- Closes a service opening in the steel deck of an outdoor firefighting robot; removed with hand tools.
- Datum: centre of the opening, on the deck's top face.
- Opening: 218 × 164 mm, its corners cut off by 33 mm along each side.
- Threaded M5 seats, 11 mm across, stand 2 mm above the deck at (±121, 0) and (0, ±94).
- A foam seal 6 mm wide runs round the opening. It is 3 mm thick and must be squeezed to 2.
- Room: 300 × 240 mm, but an aerial foot 30 mm across stands at (-147, 100).
- Load: 80 kg of kit may stand on a patch 100 mm wide in the middle.
- Rain, hose spray, -20 to 60 °C, radiant heat.
- Yearly need: 400.

A flat plate is enough, because the raised seats already set the seal's squeeze. I choose 4 mm phenolic laminate: it doesn't rust, so it needs no coating after cutting.

For the kit's 800 N I take a strip 150 wide across the 188 between opposite seats, as the foam carries little. The stress is 800/4 × (188 − 50)/(150 × 4²/6) = 69 MPa, against roughly 100 MPa for the laminate.

The outline is 262 × 208 mm. It laps the opening by 22 on its straight sides, which covers the seal and leaves 10 mm from each screw's centre to the edge. The corners are cut by 46 mm to follow the opening, which leaves 26 mm to the aerial's foot, and rounded 20.

The four holes are 6.6 mm for M5, so that small errors in the seats' positions don't stop a screw. Everything is cut from sheet in one pass.

The model, in FreeCAD:

```python
"""Hatch. z = 0 is its underside, which lies on the seats, 2 mm above the deck's top face."""

import FreeCAD as App
import Part
from FreeCAD import Vector

HATCH_L = 262
HATCH_W = 208
HATCH_CORNER = 46
HATCH_T = 4
HATCH_SCREWS = [(121, 0), (0, 94), (-121, 0), (0, -94)]


def hatch_outline():
    x, y, corner = HATCH_L / 2, HATCH_W / 2, HATCH_CORNER
    points = [(x, corner - y), (x, y - corner), (x - corner, y), (corner - x, y), (-x, y - corner), (-x, corner - y), (corner - x, -y), (x - corner, -y)]
    return Part.Face(Part.makePolygon([Vector(px, py, 0) for px, py in points + points[:1]]))


hatch = hatch_outline().extrude(Vector(0, 0, HATCH_T))
upright_edges = [e for e in hatch.Edges if abs(e.CenterOfMass.z - HATCH_T / 2) < 0.01]
hatch = hatch.makeFillet(20, upright_edges)
for x, y in HATCH_SCREWS:
    hatch = hatch.cut(Part.makeCylinder(3.3, HATCH_T + 2, Vector(x, y, -1)))

result = hatch
Part.show(result)
```
